- Job: guides eight cable wires into fork terminals under a 110 punch-down tool, grips them, and closes the rear of a jack's tray.
- Datum: x from the jack's face, y from its middle, z from the nose's underside (mm).
- Terminals: x 17.3, 21.3, 25.3, 29.3 at y ±6; 0.4 thick in y; 3.2 wide from z 1.4 to 7.4, narrowing to 2.2 at z 13.4. Each prong spreads up to 0.3. The block is lowered over them.
- Wires: insulation 0.9–1.1, running along y, underside at z 10.6. Cable: 5.5, along the middle, leaving rearward.
- Below: board top z 1.4, rear edge x 31.2; contact carrier up to z 3.3.
- Tray: 17.9 wide inside, 20 outside, underside z −1.3 at the rear, ends at x 31.1, rim z 9.2; side windows x 24.75–27.55, z 4.95–7.35. Entry from behind.
- Cover: snaps on at x 23.3, with catches at y ±7.85, top z 12.9.
- Cable pull 50 N. V-0. One per jack, 1,000,000 yearly.

Punching is a blow, so I mould this in PC V0, which is tough. Wire slots open upward and terminal pockets downward, so the tool pulls straight.

The slots are 0.8 mm wide at their floor and 0.9 at the top, to pinch 0.9 to 1.1 mm insulation, with rounded mouths that lead the wire in. Below, each pocket starts as a cell 1.8 mm wide or more and funnels the blade into a 0.6 mm sheath. The sheath leaves 0.3 mm beside each prong's tip.

A channel 6 mm wide takes the cable and runs out through a notch in the 1.15 mm back wall. Two ramped hooks snap into the tray. They overlap its wall by 0.53 mm over 2.1 mm of height, so a 50 N pull bears at 50 / (2 × 0.53 × 2.1) = 22 MPa. Lugs on the middle teeth hold the cover; grooves below them let the core form their undersides without a slide.

CAD program (FreeCAD, mm):

```python
"""Terminal block."""

import FreeCAD as App
import Part
from FreeCAD import Vector
from math import radians, tan

DRAFT = 0.5
PLAY, EDGE_R = 0.05, 0.2
TRAY_END = 31.1
BODY_W, BODY_R = 20, 0.8
RIM_Z = 9.2
LAND = 0.5
HOOK_X, HOOK_L, HOOK_Z, HOOK_H, HOOK_OUT = 25, 2.5, 5.2, 2.1, 0.65  # snap into the tray's side windows
SEAM = 0.15
BOARD_T = 1
BOARD_Z = 0.4
BLOCK_X, BLOCK_W, BACK_T, BACK_Z = 14.5, 17.7, 1.15, -1.1
SHELF_Z, TOOTH_TOP, TOOTH_R, MOUTH_R, END_R = 10.5, 16.3, 1.4, 0.7, 0.5
ROW_X, ROW_Y, ROW_L, ROW_W = 23.3, 6, 16, 4.2
SLOTS, SLOT_PITCH, SLOT_Z, SLOT_W = 4, 4, 10.6, 0.8  # for a 110 punch-down tool; the slots grip insulation of 0.9 to 1.1
CHANNEL_W, CHANNEL_Z, CHANNEL_R, OUTLET_R = 6, 6.2, 0.5, 2.7
SCOOP_R, SCOOP_OUT, SCOOP_UP = 3, 1, 2.2  # two nail notches in the back wall's top edge
GROOVE_W, GROOVE_Y, LUG_Z, LUG_H, LUG_Y = 1.4, 7.5, 13.1, 1.5, 8.15
SKIRT_T, HOLLOW_Z = 1.1, 5
CELL_W, CELL_Z, SHEATH_W, SHEATH_Z, SHEATH_PLAY = 1.8, 8.6, 0.6, 9.6, 0.12  # pockets of the IDCs
IDC_W = 3.2
IDC_TIP = 2.2
IDC_TOP = 13.4
IDC_SLOT_Z = 7.4
TINE_ROOM = 0.3  # for each tip to spread

X, Y, Z = Vector(1, 0, 0), Vector(0, 1, 0), Vector(0, 0, 1)


def gain(length):
    """What the draft adds to a side over this length."""
    return length * tan(radians(DRAFT))


BOARD_TOP = BOARD_Z + BOARD_T
BACK_X = TRAY_END + SEAM
SLOT_X = [(k - (SLOTS - 1) / 2) * SLOT_PITCH for k in range(SLOTS)]
TERMINALS = [(ROW_X + x, side * ROW_Y) for side in (-1, 1) for x in SLOT_X]


def polygon(points):
    """A flat face with these corners."""
    return Part.Face(Part.makePolygon(points + points[:1]))


def profile(plane, x, y, *levels):
    """A symmetric upright outline centred on (x, y), given by its width at each height, from the bottom up."""
    across = X if plane == "XZ" else Y
    points = [(w / 2, v) for w, v in levels] + [(-w / 2, v) for w, v in levels[::-1]]
    return polygon([Vector(x, y, v) + across * u for u, v in points])


def drafted(z, x0, x1, y0, y1, *heights):
    """A solid through these heights, from the bottom up, that narrows away from height z, where its edges are given."""
    x, y = (x0 + x1) / 2, (y0 + y1) / 2
    length, width = abs(x1 - x0), abs(y1 - y0)
    front = profile("XZ", x, y + width, *[(length - 2 * gain(abs(h - z)), h) for h in heights])
    side = profile("YZ", x - length, y, *[(width - 2 * gain(abs(h - z)), h) for h in heights])
    return front.extrude(Y * (-2 * width)).common(side.extrude(X * (2 * length)))


def mirrored(shape):
    """The same shape on the other side of the XZ plane."""
    return shape.mirror(Vector(0, 0, 0), Y)


def edges_at(shape, z, direction=None):
    """The level edges at height z, in order of x, or only those that run in one direction."""
    edges = [e for e in shape.Edges if abs(e.CenterOfMass.z - z) < 1e-4]
    if direction:
        edges = [e for e in edges if abs(e.tangentAt(e.FirstParameter).dot(direction)) > 0.99999]
    return sorted(edges, key=lambda e: e.CenterOfMass.x)


def block_room():
    """What opens downward in the terminal block: its hollow, the IDCs' pockets and the grooves under the lugs."""
    top, length = IDC_TOP + 2 * SHEATH_PLAY, IDC_W + 2 * SHEATH_PLAY
    cell = (CELL_W + 2 * gain(CELL_Z - HOLLOW_Z), HOLLOW_Z), (CELL_W, CELL_Z)
    # a wide cell funnels the blade into its sheath
    pocket = profile(
        "YZ", -length, 0, *cell, (SHEATH_W + 2 * gain(top - SHEATH_Z), SHEATH_Z), (SHEATH_W, top)
    ).extrude(X * (2 * length))
    pocket = pocket.common(
        profile(
            "XZ", 0, CELL_W,
            (length + 2 * gain(IDC_SLOT_Z - HOLLOW_Z), HOLLOW_Z), (length, IDC_SLOT_Z), (IDC_TIP + 2 * TINE_ROOM, top),
        ).extrude(Y * (-2 * CELL_W))
    )
    room = drafted(
        BOARD_TOP,
        BLOCK_X - 1, BACK_X + gain(HOOK_Z - BOARD_TOP),
        SKIRT_T - BLOCK_W / 2, BLOCK_W / 2 - SKIRT_T,
        BOARD_TOP, HOLLOW_Z,
    )
    for x, y in TERMINALS:
        room = room.fuse(pocket.translated(Vector(x, y, 0)))
    flare = gain(LUG_Z - BOARD_TOP)
    for side in (-1, 1):
        # the cells of a row run into one
        cells = profile("YZ", ROW_X - SLOT_X[-1], side * ROW_Y, *cell).extrude(X * (2 * SLOT_X[-1]))
        groove = drafted(
            BOARD_TOP,
            ROW_X - GROOVE_W / 2 - flare, ROW_X + GROOVE_W / 2 + flare,
            side * (GROOVE_Y - flare), side * (BODY_W / 2 + flare),
            BOARD_TOP, LUG_Z,
        )
        room = room.fuse(cells).fuse(groove)
    return room.removeSplitter()


lean = gain(TOOTH_TOP - SHELF_Z)

# two rows of teeth
comb = profile("XZ", ROW_X, BLOCK_W / 2, (ROW_L, SHELF_Z), (ROW_L - 2 * lean, TOOTH_TOP)).extrude(Y * -BLOCK_W)
for x in SLOT_X:
    comb = comb.cut(
        profile("XZ", ROW_X + x, BLOCK_W / 2, (SLOT_W, SLOT_Z), (SLOT_W + 2 * lean, TOOTH_TOP)).extrude(Y * -BLOCK_W)
    )
comb = comb.makeFillet(MOUTH_R, edges_at(comb, TOOTH_TOP, Y)[1:-1])
ends = edges_at(comb, TOOTH_TOP, Y)
comb = comb.makeFillet(END_R, [ends[0], ends[-1]])
row = profile("YZ", 0, ROW_Y, (ROW_W, SHELF_Z), (ROW_W - 2 * lean, TOOTH_TOP)).extrude(X * (BACK_X + BACK_T))
row = row.makeFillet(TOOTH_R, edges_at(row, TOOTH_TOP, X))
teeth = comb.common(row.fuse(mirrored(row)))

# base and back wall, drafted both ways from the hooks
base_end = ROW_X + ROW_L / 2 + gain(SHELF_Z - HOOK_Z)
base = drafted(HOOK_Z, BLOCK_X, base_end, -BLOCK_W / 2, BLOCK_W / 2, BOARD_TOP, HOOK_Z, SHELF_Z)
base = base.makeFillet(2 * EDGE_R, edges_at(base, SHELF_Z, X))
back = drafted(HOOK_Z, BACK_X, BACK_X + BACK_T, -BODY_W / 2, BODY_W / 2, BACK_Z, HOOK_Z, RIM_Z)

# the back wall's outer corners, rounded by quarter cones
corner_x, corner_y = BACK_X + BACK_T - BODY_R, BODY_W / 2 - BODY_R
corner = Part.makeBox(2 * BODY_R, 2 * BODY_R, RIM_Z - BACK_Z, Vector(corner_x, corner_y, BACK_Z))
lower = Part.makeCone(
    BODY_R - gain(HOOK_Z - BACK_Z), BODY_R, HOOK_Z - BACK_Z, Vector(corner_x, corner_y, BACK_Z), Z, 90
)
upper = Part.makeCone(
    BODY_R, BODY_R - gain(RIM_Z - HOOK_Z), RIM_Z - HOOK_Z, Vector(corner_x, corner_y, HOOK_Z), Z, 90
)
rounding = lower.fuse(upper)
back = back.cut(corner).cut(mirrored(corner))
back = back.fuse(rounding).fuse(mirrored(rounding)).removeSplitter()
back = back.makeFillet(END_R, edges_at(back, BACK_Z)[1:])
for y in (-ROW_Y, ROW_Y):
    back = back.cut(Part.makeSphere(SCOOP_R, Vector(BACK_X + BACK_T + SCOOP_OUT, y, RIM_Z + SCOOP_UP)))
block = base.fuse(teeth).fuse(back).removeSplitter()

# cable channel and its notch
for start, end, radius in ((0, BACK_X, CHANNEL_R), (BACK_X, BACK_X + BACK_T, OUTLET_R)):
    channel = profile(
        "YZ", start, 0, (CHANNEL_W - 2 * gain(SHELF_Z - CHANNEL_Z), CHANNEL_Z), (CHANNEL_W, SHELF_Z)
    ).extrude(X * (end - start))
    channel = channel.makeFillet(radius, edges_at(channel, CHANNEL_Z, X))
    block = block.cut(channel)

# hooks for the tray, lugs for the cap
y = BLOCK_W / 2
hook = polygon([
    Vector(HOOK_X, y - PLAY, HOOK_Z),
    Vector(HOOK_X + HOOK_L, y - PLAY, HOOK_Z),
    Vector(HOOK_X + HOOK_L, y + HOOK_OUT, HOOK_Z),
    Vector(HOOK_X + HOOK_L - LAND, y + HOOK_OUT, HOOK_Z),
]).extrude(Z * HOOK_H)
block = block.fuse(hook).fuse(mirrored(hook))
notch = Part.makeBox(
    GROOVE_W, BODY_W / 2 - GROOVE_Y, TOOTH_TOP - LUG_Z, Vector(ROW_X - GROOVE_W / 2, GROOVE_Y, LUG_Z)
)
block = block.cut(notch).cut(mirrored(notch))
lug = polygon([
    Vector(ROW_X - GROOVE_W / 2, u, v)
    for u, v in ((GROOVE_Y, LUG_Z), (LUG_Y, LUG_Z), (LUG_Y, LUG_Z + LAND), (GROOVE_Y, LUG_Z + LUG_H))
]).extrude(X * GROOVE_W)
block = block.fuse(lug).fuse(mirrored(lug)).removeSplitter()
block = block.cut(block_room()).removeSplitter()

result = block
Part.show(result)
```
